This is the sealing plug of a disposable hemostasis valve. It sits in a rigid cup and is pressed endwise by a washer, so that it closes round whatever passes through it. We need 500,000 a year.

Heights are from the cup's flat seat:
- The seat is flat from a 3.54 mm throat, its edge rounded by 0.3 mm, out to Ø5.2, then a cone widens to Ø6.3 at 0.6. Above that the bore widens by 0.6° a side.
- The washer is Ø6.25 with a 3.7 mm hole. Its underside rests at 4.5 when open, where it should just nip the plug, and comes down to 2.3.

Open, it must pass a 2.67 mm catheter. Closed, it must hold 3.3 bar on that, on a 0.36 mm wire and on nothing. A sealed device should slide with under 2 N. The plug must reopen by itself. It meets blood, saline, contrast medium and ethylene oxide, and may be stored for three years.

Silicone suits blood and ethylene oxide, and recovers well after squeezing. I take a soft grade, 30 Shore A, so that it can fold shut, and oil it so that devices slide.

The plug is 6.4 mm across, slightly tight in the cup, which narrows its 3.4 mm hole to about 3.3. At 4.6 mm high it is nipped by 0.1 mm when open, so it stays put without taking much set.

It holds 102 mm³ of rubber. Pressed to 2.3 mm, the cup has room for only about 69 mm³, so the hole should fold shut, while the rest domes into the openings at both ends. Leakage and sliding force are still to be tested.

The foot is flat with a chamfer that follows the seat's cone. The top of the hole is bevelled to lead devices in. It is moulded in liquid silicone, parted and gated at the top edge, above the band that seals.

The part in FreeCAD (millimetres):

```python
"""Gland, the sealing plug, drawn about its axis with the cup's flat seat at Z = 57.2 and the washer's end up."""

import math

import FreeCAD as App
import Part
from FreeCAD import Vector

SEAT_D, SEAT_Z, SEAT_TOP = 5.2, 57.2, 57.8  # a flat shoulder keeps the gland's foot out of the throat
GLAND_D, GLAND_BORE, GLAND_L = 6.4, 3.4, 4.6  # free size, in silicone of 30 Shore A; the cup narrows its hole to 3.3 (10 Fr)
GLAND_TOP = SEAT_Z + GLAND_L
WASHER_BORE = 3.7


def turned(*outline, rounds=None):
    """A solid of revolution about Z from (diameter, height) corners; rounds gives a radius by corner number."""
    corners = [Vector(d / 2, 0, z) for d, z in outline]
    rounds = rounds or {}
    bends = []  # the points of each corner: one if sharp, three on the arc if rounded
    for i, corner in enumerate(corners):
        if i not in rounds:
            bends.append([corner])
            continue
        radius = rounds[i]
        back = (corners[i - 1] - corner).normalize()
        ahead = (corners[(i + 1) % len(corners)] - corner).normalize()
        inward = (back + ahead).normalize()
        half = back.getAngle(ahead) / 2
        setback = radius / math.tan(half)
        middle = corner + inward * (radius / math.sin(half) - radius)
        bends.append([corner + back * setback, middle, corner + ahead * setback])
    edges = []
    for i, bend in enumerate(bends):
        edges.append(Part.makeLine(bends[i - 1][-1], bend[0]))
        if len(bend) == 3:
            edges.append(Part.Arc(*bend).toShape())
    section = Part.Face(Part.Wire(edges))
    return section.revolve(Vector(0, 0, 0), Vector(0, 0, 1), 360)


gland = turned((GLAND_BORE, SEAT_Z), (SEAT_D, SEAT_Z), (GLAND_D, SEAT_TOP + 0.05), (GLAND_D, GLAND_TOP),
               (WASHER_BORE + 0.2, GLAND_TOP), (GLAND_BORE, GLAND_TOP - 0.3), rounds={0: 0.2, 1: 0.2, 2: 0.2})

result = gland
Part.show(result)
```
